We need 4,000 a year of the rocking beam that joins a drive wheel to a caster under a delivery robot.

Datum: the wheel's axle, at the beam's centre line; y toward the caster, z up. The axle is 16 mm with level flats 14 mm apart, ends 12 mm past the centre line and brings 18 N m. A flat cap holds it from below with M8 screws at y = ±18. The beam turns on a 12 mm pin at y = 70, z = 9.5, in two flanged bushes, 14 mm outside, in a bracket 48.6 mm wide inside; flanges are 1 mm. The caster's 46 mm square plate lies at z = 10.5 under y = 175, with M5 threads on a 34 mm square.

Buffers 25 mm high on M6 x 12 studs, at y = −35 and 175, must meet seats at z = 68.5 after 10 degrees. Round the buffer at y = −35 a spring, 27 mm across, stands on the beam's top and presses with up to 110 N. A damper's ball presses on top at y = 135 with 850 N; the caster pushes up with 390 N as far out as y = 195. The brake's face is 24 mm from the centre line.

Axle, pivot and caster must stay true to one another, so I mill the beam from one block of 6061-T6. It is 46 mm wide: two 1 mm bush flanges then leave 0.3 mm a side in the bracket, and the brake clears by 1 mm.

The top is at z = 25.5. With a 25 mm buffer, 18 mm remain to the seat, which is 105 mm × sin 10°. The beam is 32 mm deep and hardly stressed: even at the caster's first screws, where 15 mm remain, 390 N × 37 mm makes only about 11 MPa.

The axle lies in a slot 16.1 mm wide and 13.5 mm deep. Its lower flat stands 0.5 mm proud, so the cap squeezes the axle before it touches the beam. The 18 N m press on the slot's floor with about 50 MPa. Under the caster's end a step leaves 15 mm of metal, drilled for four screws from above. The M8 threads are 17 mm deep.

The part in build123d (millimetres):

```python
"""Wheel carrier. Here z = 0 is its underside, 6.5 below the axle's middle; WHEEL_R, CARRIER_Z and CASTER_TOP are heights above the floor."""

import math
from build123d import *

X = Vector(1, 0, 0)
Z = Vector(0, 0, 1)
SIDES = (-1, 1)  # left, right
CLEAR = {3: 3.4, 4: 4.5, 5: 5.5, 6: 6.6, 8: 9}  # ISO 273
PITCH = {3: 0.5, 4: 0.7, 5: 0.8, 6: 1, 8: 1.25}
TAP_DRILL = {3: 2.5, 4: 3.3, 5: 4.2, 6: 5, 8: 6.8}
WHEEL_R = 86.5
AXLE_D = 16
AXLE_FLATS = 14
CARRIER_Y = (-50, 198)
CARRIER_WIDTH = 46
CARRIER_HEIGHT = 32
CASTER_SEAT_Y = 148
CARRIER_Z = WHEEL_R - AXLE_FLATS / 2 + 0.5  # the cap squeezes the axle before it meets the carrier
CLAMP_Y = 18
ROCKER_Y = 70
BUSH_D = 14
BUFFER_ARM = 105
BUFFER_STUD = (6, 12)
CASTER = (107, 175)
CASTER_TOP = 97
CASTER_HOLES = 34


def rod(d, start, way, length, mode=Mode.ADD, draft=0):
    """A round boss or hole in the piece that is being built; with draft it widens along its way."""
    place = Plane(Vector(start), z_dir=way)
    end = d / 2 + length * math.tan(math.radians(draft))
    add(Solid.make_cone(d / 2, end, length, place) if draft else Solid.make_cylinder(d / 2, length, place), mode=mode)


def bore(d, start, way, length, draft=0):
    rod(d, start, way, length, Mode.SUBTRACT, draft)


def room(xs, ys, zs):
    """The box between two values of x, y and z."""
    low = [min(v) for v in (xs, ys, zs)]
    return Solid.make_box(*(abs(b - a) for a, b in (xs, ys, zs)), Plane(tuple(low)))


def block(xs, ys, zs, mode=Mode.ADD):
    add(room(xs, ys, zs), mode=mode)


def grid(centre, dx, dy):
    return [(centre[0] + i * dx / 2, centre[1] + j * dy / 2) for j in SIDES for i in SIDES]


def pierce(d, points):
    """Round holes in the sketch that is being drawn."""
    with Locations(*points):
        Circle(d / 2, mode=Mode.SUBTRACT)


BUFFER_Y = [ROCKER_Y + s * BUFFER_ARM for s in SIDES]


def tapped(d, start, way, depth):
    """A thread, drilled three pitches deeper. All end blind but the rear buffer's, which comes out over the caster's plate."""
    core, drilled = TAP_DRILL[d], depth + 3 * PITCH[d]
    bore(d, start, way, depth)
    bore(core, start, way, drilled)
    add(Solid.make_cone(core / 2, 0, 0.3 * core, Plane(Vector(start) + way * drilled, z_dir=way)), mode=Mode.SUBTRACT)


AXLE_SLOT = (AXLE_D + 0.1, WHEEL_R + AXLE_FLATS / 2 - CARRIER_Z)
CARRIER_CORNER, CLAMP_THREAD, BUFFER_THREAD = 6, (8, 17), (BUFFER_STUD[0], 17)
CASTER_SEAT_HOLES = grid((0, CASTER[1]), CASTER_HOLES, CASTER_HOLES)

(nose, tail), wide, high = CARRIER_Y, CARRIER_WIDTH, CARRIER_HEIGHT
with BuildPart() as carrier:
    with BuildSketch():
        with Locations((0, (nose + tail) / 2)):
            RectangleRounded(wide, tail - nose, CARRIER_CORNER)
        pierce(CLEAR[5], CASTER_SEAT_HOLES)
    extrude(amount=high)
    block((-wide, wide), (-AXLE_SLOT[0] / 2, AXLE_SLOT[0] / 2), (0, AXLE_SLOT[1]), Mode.SUBTRACT)
    block((-wide, wide), (CASTER_SEAT_Y, tail), (0, CASTER_TOP - CARRIER_Z), Mode.SUBTRACT)
    bore(BUSH_D, (-wide / 2, ROCKER_Y, high / 2), X, wide)
    for s, y in zip(SIDES, BUFFER_Y):
        bore(BUSH_D + 1, (s * wide / 2, ROCKER_Y, high / 2), X * -s, 0.5, draft=-45)
        tapped(CLAMP_THREAD[0], (0, s * CLAMP_Y, 0), Z, CLAMP_THREAD[1])
        tapped(BUFFER_THREAD[0], (0, y, high), -Z, BUFFER_THREAD[1])

result = carrier.part
```
